- One of four clamps that hang a drone's canister rack from its legs.
- Datum: the leg's vertical axis, at the height of the rack tube's axis.
- Leg: 28 mm round, straight from 76 mm above the datum to 25 mm below. It may not be drilled here.
- Rack tube: 20 mm round, level, running inboard; its end is 20 mm from the leg's axis. A 4 mm vertical bolt passes through it 38 mm from that axis.
- A canister hangs inboard, its top 39 mm below the datum.
- Load in a 2 g pull-up: 240 N downward, and up to 27 N m where the rack tube bends.
- The clamp must slide along the leg while the rack is levelled.
- Outdoors; 400 a year.

Two round tubes cross at right angles, and only one may be drilled. So the leg is gripped and the rack tube is socketed and bolted.

The grip is a ring with a 28.1 mm bore, slit 3 mm wide on the outboard side and drawn shut by an M6 screw 24 mm from the axis. It is 26 mm tall, so the 27 N m reaches the leg as a pair of forces over that height.

The socket takes the rack tube 32 mm deep in a 20.3 mm bore, with the bolt near its middle. Its walls are 2.8 mm at the thinnest, and 6 mm of metal separates it from the leg's bore. Fillets of 6.5 mm lead socket and lugs into the ring.

The part is milled from 6061 bar, then bored from two directions, tapped and slit.

The model, in CadQuery:

```python
"""Rack clamp."""

from math import hypot
import cadquery as cq

FRAME_D = 28
RACK_D = 20
CLEAR = {2.5: 2.9, 3: 3.4, 4: 4.5, 5: 5.5, 6: 6.6}
TUBE_HOLE = {4: 4.1, 5: 5.1}
SLIT = 3
SLIP = 0.1
FRAME_SEAT = FRAME_D + SLIP
TUBE_PLAY = 0.3
RACK_CLAMP_OD, RACK_CLAMP_T, RACK_CLAMP_LUG, RACK_LUG_W, RACK_CLAMP_SCREW, RACK_SOCKET, RACK_BOLT = 38, 26, 32, 20, 24, (20, 52), 38


def bore(plane, at, d, depth):
    """A hole from a place along the plane's normal, or against it if depth is negative."""
    return cq.Workplane(plane, origin=at).circle(d / 2).extrude(depth)


def block(length, width):
    """A block of the clamp's thickness, from the frame tube's axis along x."""
    return cq.Workplane("XY").box(length, width, RACK_CLAMP_T, centered=(False, True, True))


lug = block(RACK_CLAMP_LUG, RACK_LUG_W).edges("|Z and >X").fillet(3)
socket = block(RACK_SOCKET[1], 26).translate((-RACK_SOCKET[1], 0, 0)).edges("|Z and <X").fillet(1)

clamp = (
    cq.Workplane("XY")
    .circle(RACK_CLAMP_OD / 2)
    .extrude(RACK_CLAMP_T / 2, both=True)
    .union(lug)
    .union(socket)
    .edges("|Z")
    .filter(lambda e: abs(hypot(e.Center().x, e.Center().y) - RACK_CLAMP_OD / 2) < 0.01 and abs(e.Center().y) > 5)
    .fillet(6.5)
)

result = (
    clamp
    .cut(bore("XY", (0, 0, -RACK_CLAMP_T / 2), FRAME_SEAT, RACK_CLAMP_T))
    .cut(block(RACK_CLAMP_LUG, SLIT))
    .cut(bore("YZ", (-RACK_SOCKET[0], 0, 0), RACK_D + TUBE_PLAY, -RACK_SOCKET[1]))
    .cut(bore("XY", (-RACK_BOLT, 0, -RACK_CLAMP_T / 2), TUBE_HOLE[4], RACK_CLAMP_T))
    .cut(bore("XZ", (RACK_CLAMP_SCREW, 0, 0), CLEAR[6], 12))
    .cut(bore("XZ", (RACK_CLAMP_SCREW, 0, 0), 6, -12))
)
```
